The upper run of a robot's toothed rubber track hangs between two wheels 510 mm apart, and it needs support along each edge so that it doesn't sag onto the electronics below. The piece is fixed to a vertical 4 mm aluminium plate with three M4 threads, 140 mm apart in a level line 7.1 mm below the tips of the belt's teeth. A roof lies 15.6 mm below those tips. At the inner plate the belt's edge stands 3.5 mm off the plate. The belt weighs about 0.9 kg a metre, moves at 0.5 m/s in both directions and carries grit, and stones may land on it. There is no lubrication. Eight pieces are needed a year.

A dry belt sliding over grit wants a slippery, tough plastic that can be replaced cheaply. I use HDPE strip, sawn to 330 × 14 × 10 mm, which needs no mould at eight a year.

At 14 mm height the rail stands 0.1 mm below the tooth tips, so a taut belt barely touches it, and it clears the roof by 1.5 mm. Its 10 mm width reaches 6.5 mm under the belt at the inner plate. The length supports the middle of the span and leaves 90 mm free to each axle.

Both ends slope down by 4 mm over 14 mm, because the belt runs both ways and its teeth must climb on without catching.

The three screw heads sit in 8 mm counterbores 4 mm deep, flush with the side, so that nothing projects under the moving belt. That leaves 6 mm of plastic under each head.

The part in build123d (millimetres):

```python
"""Slide rail, drawn lying on the side that meets the plate (z = 0), with the middle screw's axis at the origin. On the robot +y is up, and the belt's teeth slide on that edge."""

from build123d import *

CLEARANCE = {2.5: 2.9, 3: 3.4, 4: 4.5, 5: 5.5, 6: 6.6}
RAIL_H = 14
RAIL_W = 10
RAIL_NOSE = (14, 4)
RAIL_GRIP = 6
TOP_RAIL_L, TOP_RAIL_BOLT_X = 330, (-140, 0, 140)


def top(points, z):
    """Mouths of holes in a face that looks up."""
    return [Location((x, y, z)) for x, y in points]


def drill(d, mouths, depth):
    with Locations(*mouths):
        Hole(d / 2, depth)


def clear(m, mouths, depth):
    drill(CLEARANCE[m], mouths, depth)


def outline(*points):
    """A closed polygon in the sketch at hand, whichever way round it is given."""
    twice_area = sum(a[0] * b[1] - b[0] * a[1] for a, b in zip(points, points[1:] + points[:1]))
    return Face(Wire.make_polygon([(x, y, 0) for x, y in (points if twice_area > 0 else points[::-1])]))


length = TOP_RAIL_L
width = RAIL_W
bolts = TOP_RAIL_BOLT_X

half, (nose, drop), mouths = length / 2, RAIL_NOSE, top([(x, 0) for x in bolts], width)
with BuildPart() as rail:
    with BuildSketch():
        add(outline((-half, -RAIL_H / 2), (half, -RAIL_H / 2), (half, RAIL_H / 2 - drop), (half - nose, RAIL_H / 2), (nose - half, RAIL_H / 2), (-half, RAIL_H / 2 - drop)))
    extrude(amount=width)
    clear(4, mouths, width)
    drill(8, mouths, width - RAIL_GRIP)

result = rail.part
```
